Job: lead the water from a pool robot's impeller up to its outlet. Datum is the pump's axis, at the height of four bosses that stand round it on a 42 mm radius at 45° to the robot's axes. They're piloted for 3.5 mm screws.

- Impeller: 60 mm across, from 7 to 23 mm above the datum. Fine grit comes through with the water.
- Inlet: water flows in from all sides just below the datum, between bars that end 0.2 mm under it.
- Outlet guard: a ring 59 mm across that starts 64 mm up; its flange, 70 mm across, rests on your top edge at 70 mm. It will be welded in.
- Basket: its rim stands 45 mm behind the axis.

Flow is 12 m³/h. The jet's push holds the robot to walls, so it shouldn't be wasted. The lid's seal presses down with about 30 N. Chlorinated water, with some daylight through the outlet. 30,000 a year.

Water turns from sideways to upward at the inlet, so the mouth opens out to 68.6 mm before it closes to a 62.6 mm bore. Round the impeller that leaves just over 1 mm, enough for grit and a little wobble.

Above the blades the bore narrows from 62 to 56.6 mm. The area falls by a sixth, and the jet leaves 20% faster than from a straight pipe.

Because it narrows all the way up, one core forms the inside and pulls out at the bottom. The other mould half forms the seat at the top, where the guard's ring stands on a step.

Above the foot the walls are 1.8 to 3.4 mm thick; the seal's 30 N is nothing to such a tube. Four lugs, 2.5 mm thick, take the screws and stay within a 47 mm radius, on the diagonals, clear of the basket. ASA stands the daylight and the chlorine, and injection moulding suits the volume.

CAD program (CadQuery, mm):

```python
"""Pump duct. z runs up the pump's axis; the brief's datum, the top of the four bosses, lies at z = 141."""

import math
import cadquery as cq

WALL = 2.5
FINE_DRAFT = 0.6  # degrees, on the seat of the guard's ring
IMPELLER_Z = 148
IMPELLER_D = 60
IMPELLER_H = 16
DUCT_Z, DUCT_SCREW_R, GUARD_Z, GUARD_D = (141, 211), 42, (205, 216), 59
GUARD_COVE = 0.8
MEDIUM = (3.5, 2.7, 3.9, 7, 6.6, 2.9)


def slope(degrees):
    return math.tan(math.radians(degrees))


def duct_section():
    (low, high), seat = DUCT_Z, GUARD_Z[0]
    bore, tips = IMPELLER_D / 2 + 1.3, IMPELLER_Z + IMPELLER_H + 2
    inlet = (bore, low + 4)
    mouth = (GUARD_D / 2 + (high - seat) * slope(FINE_DRAFT), high)
    points = [(bore + 3, low), inlet, (bore - 0.25, tips), (GUARD_D / 2 - 1.2, seat),
              (GUARD_D / 2, seat), mouth, (GUARD_D / 2 + 1.9, high),
              (bore + 2.2, tips), (bore + 2.5, low + 6), (bore + 5, low + WALL), (bore + 5, low)]
    return (
        cq.Sketch()
        .polygon(points + points[:1])
        .vertices(cq.selectors.NearestToPointSelector((*inlet, 0)))
        .fillet(5)
        .reset()
        .vertices(cq.selectors.NearestToPointSelector((*mouth, 0)))
        .fillet(GUARD_COVE + 0.1)
        .reset()
    )


low = DUCT_Z[0]
duct = cq.Workplane("XZ").placeSketch(duct_section()).revolve(360, (0, 0, 0), (0, 1, 0))

lug = (
    cq.Workplane("XY", origin=(DUCT_SCREW_R, 0, low))
    .polyline([(-7, -6), (5, -5), (5, 5), (-7, 6)])
    .close()
    .extrude(WALL)
    .edges("|Z and >X")
    .fillet(4.5)
    .faces(">Z")
    .workplane(origin=(DUCT_SCREW_R, 0, low))
    .hole(MEDIUM[2])
)
for angle in (45, 135, 225, 315):
    duct = duct.union(lug.rotate((0, 0, 0), (0, 0, 1), angle))

result = duct
```
